Main frame plate of a car's handbrake lever, on the left of the mechanism. Datum: pivot axis; X forward along the floor, Y up, Z right (mm).

- Floor: M8 bolts at X 131, Z 0.5 (face Y -58.5) and X -36, Z 13.5 (face Y -89.5).
- A second bracket's feet lie on this part's feet and share the bolts. A 5 mm rivet at X -33, Z -6 joins the rear pair; nothing may stand below the foot.
- Toothed sector: its left face lies at Z -11.5, on a 7 mm pivot hole and 6 mm rivets at (36.2, 31.5) and (45.1, 16.4).
- Switch carrier on a face at Z -16: M5 screw at (93.5, -22), and an 8 mm wide hook at (114.5, -19), sloping 41° down forward.
- A 10 × 19 mm switch passes through at (74.9, -22.8), its width inclined 46.5°.
- Loads: up to 3.2 kN rearward at the pivot, shared with the other bracket; 1.45 kN from the teeth at 64 mm radius.
- Car cabin; 300,000 a year.

The part has to join two floor faces at different heights to an upright face that carries the ratchet. At 300,000 a year that is one pressing: 2.5 mm S355 in a cold-forming grade, blanked from coil, formed, trimmed, pierced and zinc plated.

The sector and the switch carrier need faces 4.5 mm apart, so I emboss a pad around the pivot instead of adding spacers. Its sloping edge also stiffens the plate. Both feet fold to the right, under the load. From each foot a flange runs up the lower edge, and a round dart crosses the front foot's bend to keep it from opening.

The holes are made after forming, so that forming can't shift them. The foot rivet's hole is drilled and countersunk from below, which leaves the foot flat on the floor. The switch's window is 11.6 mm wide, giving its side latches room, but only 0.2 mm longer than the switch, so the steel sets its position along the plunger's stroke.

CAD program (CadQuery, mm):

```python
"""Base bracket."""

from math import cos, radians, sin, tan
import cadquery as cq

FOOT_SLOPE = -24
GRIP_RISE = 28
SWING = 35.5
RAISED = GRIP_RISE - FOOT_SLOPE  # the lever's angle to the feet
DOWN = RAISED - SWING
SHEET, BEND_R = 2.5, 2
PLAY = 0.1
BASE_Z = -16
PAD_Z = -11.5
LEG_Z = 28


def polar(r, angle, about=(0, 0)):
    return about[0] + r * cos(radians(angle)), about[1] + r * sin(radians(angle))


def turned(point, angle):
    return polar(point[1], angle + 90, polar(point[0], angle))


REAR_FOOT_Y, FRONT_FOOT_Y = -87, -56  # where the two brackets' feet meet
FLOOR_HOLE_D = 9  # for M8 floor bolts
FRONT_BOLT, FOOT_END = (131, 0.5), 143
REAR_LEG_X = -33
REAR_BOLT = (-36, 13.5)  # an 18 mm socket passes between the brake's pull rod and the second bracket's leg
FOOT_RIVET_AT = (REAR_LEG_X, REAR_FOOT_Y - SHEET, -6)  # flush with the underside
BASE_OUTLINE = [(-46, -92), (-46, -74, 10), (-43, -67, 10), (-42, -51, 4), (-33, -45.5, 15), (-22, -32, 15), (-12, 0, 20),
                (-2, 26, 20), (8, 39, 15), (35, 43, 10), (48, 35, 15), (86, 28, 6), (90, 20, 5), (91.5, 4.5, 10), (107, -10, 3), (115, -10, 3),
                (125.5, -19.5, 3), (127.5, -30, 8), (FOOT_END, -46, 5), (FOOT_END, -62), (112, -62), (54, -39), (57.5, -29, 4),
                (44, -21, 6), (14.5, -42.5, 2), (22, -53), (-10, -80), (-10, -92)]
BASE_WALLS = [(-70, REAR_FOOT_Y), (-17, REAR_FOOT_Y, 5), (-14.5, -75.5, 10), (43.5, -27, 10), (115, FRONT_FOOT_Y, 12),
              (160, FRONT_FOOT_Y), (160, 70), (-70, 70)]
BASE_PLAN = [(-60, -25), (150, -25), (150, 17), (116, 17, 3), (114, -6, 6), (50, -6), (22, -11), (-12, -6), (-21.5, -6, 3),
             (-21.5, LEG_Z, 3), (-60, LEG_Z)]
PAD = [(-90, -62), (-20.5, -62, 12), (30, -9, 20), (58, 0, 12), (54, 30, 25), (20, 90), (-90, 90)]
PAD_SLOPE = 33
FRONT_DART = (19, 6, 5)
FLANGE_SLOPE, FLANGE_OFFSET = 30, 63


def on_flange(along, out=0, lever=0):
    """A point beside the outer face of the lever's lower flange, which presses the switch, with the lever at that angle."""
    return turned((along, -FLANGE_OFFSET - out), FLANGE_SLOPE + lever)


SECTOR_RIVETS = [polar(48, -11), polar(48, -32)]
PIVOT_D = 7
RIVET_D = 6
FOOT_RIVET_D = 5
FOOT_SUNK_D = 8
SCREW_AT = (93.5, -22)
SCREW_HOLE = 5.5
HOOK_AT = (114.5, -19)
HOOK_SLOPE = -41
SWITCH_ALONG = 35
SWITCH_W = 10
SWITCH_L = 19
SWITCH_Y = -7
LATCH_BARB = 0.7


def outline(corners):
    """A sketch through corners, each rounded by its third number."""
    points = [c[:2] for c in corners]
    sketch = cq.Sketch().polygon(points + points[:1])
    for x, y, r in (c for c in corners if len(c) == 3):
        sketch = sketch.reset().vertices(cq.selectors.NearestToPointSelector((x, y, 0))).fillet(r)
    return sketch.reset()


def prism(corners, z0=-50, z1=50):
    return cq.Workplane("XY", origin=(0, 0, z0)).placeSketch(outline(corners)).extrude(z1 - z0)


def plan(corners):
    """All that lies over or under corners (x, z)."""
    return cq.Workplane("XZ", origin=(0, 150, 0)).placeSketch(outline(corners)).extrude(300)


def stepped(corners, z0, z1, slope, radius):
    """A slab whose face at z0 rises smoothly to z1 inside corners."""
    rise = z1 - z0
    top = prism(corners, z0, z1).faces(">Z").wires().val()
    foot = top.offset2D(rise / tan(radians(slope)), "intersection")[0].moved(cq.Location((0, 0, -rise)))
    return (
        prism([(-200, -200), (400, -200), (400, 200), (-200, 200)], z0 - 45, z0)
        .union(cq.Workplane(obj=cq.Solid.makeLoft([top, foot])))
        .edges(cq.selectors.BoxSelector((-150, -150, z0 - 1), (150, 150, z1 + 1)))
        .filter(lambda e: e.BoundingBox().zlen < 0.01)
        .fillet(radius)
    )


def dart(x, y, z, length, height, radius):
    """A round stiffening rib that lies across a foot's bend at (x, y, z)."""
    crest = cq.Vector(0, -length, height)
    along = crest.normalized()
    axis = cq.Vector(x, y + length, z) + along.cross(cq.Vector(-1, 0, 0)) * radius
    return cq.Workplane(obj=cq.Solid.makeCylinder(radius, crest.Length + 20, axis - along * 10, along))


def by_hook(along, out):
    return polar(out, HOOK_SLOPE + 90, polar(along, HOOK_SLOPE, HOOK_AT))


def hook_slot():
    return [(*by_hook(u, v), 1.3) for u, v in ((-6, -0.6), (6, -0.6), (6, 3.8), (-6, 3.8))]


def switch_window(side=PLAY, end=PLAY):
    """Through base and carrier: the steel places the switch along its stroke, and the switch pins the carrier"""
    w, l = SWITCH_W / 2 + side, SWITCH_L / 2 + end
    return [(*on_flange(SWITCH_ALONG + u, v - SWITCH_Y, DOWN), 1.3 + end) for u, v in ((-w, -l), (w, -l), (w, l), (-w, l))]


def drills(plane, origin, points, d):
    """Cylinders that pierce the sheet at points of a plane."""
    return cq.Workplane(plane, origin=origin).pushPoints(points).cylinder(3 * SHEET, d / 2)


base_punch = (
    prism(BASE_WALLS, BASE_Z, 30)
    .edges(cq.selectors.NearestToPointSelector((-40, REAR_FOOT_Y, BASE_Z)))
    .fillet(BEND_R)
    .cut(stepped(PAD, BASE_Z, PAD_Z, PAD_SLOPE, 5))
    .cut(dart(FRONT_BOLT[0], FRONT_FOOT_Y, BASE_Z, *FRONT_DART))
)

# the sheet on the punch, trimmed to its outline
base = (
    base_punch.solids()
    .shell(SHEET)
    .intersect(prism(BASE_OUTLINE))
    .intersect(plan(BASE_PLAN))
    .cut(prism(hook_slot()))
    .cut(prism(switch_window(LATCH_BARB + PLAY)))
)

# round holes
base = (
    base.cut(drills("XY", (0, 0, PAD_Z), [(0, 0)], PIVOT_D))
    .cut(drills("XY", (0, 0, BASE_Z), [SCREW_AT], SCREW_HOLE))
    .cut(drills("XY", (0, 0, PAD_Z), [turned(p, RAISED) for p in SECTOR_RIVETS], RIVET_D))
    .cut(drills("XZ", (0, FRONT_FOOT_Y, 0), [FRONT_BOLT], FLOOR_HOLE_D))
    .cut(drills("XZ", (0, REAR_FOOT_Y, 0), [REAR_BOLT], FLOOR_HOLE_D))
    .copyWorkplane(cq.Workplane("XZ", origin=FOOT_RIVET_AT))
    .cskHole(FOOT_RIVET_D, FOOT_SUNK_D, 90, 2 * SHEET)
)

result = base
```
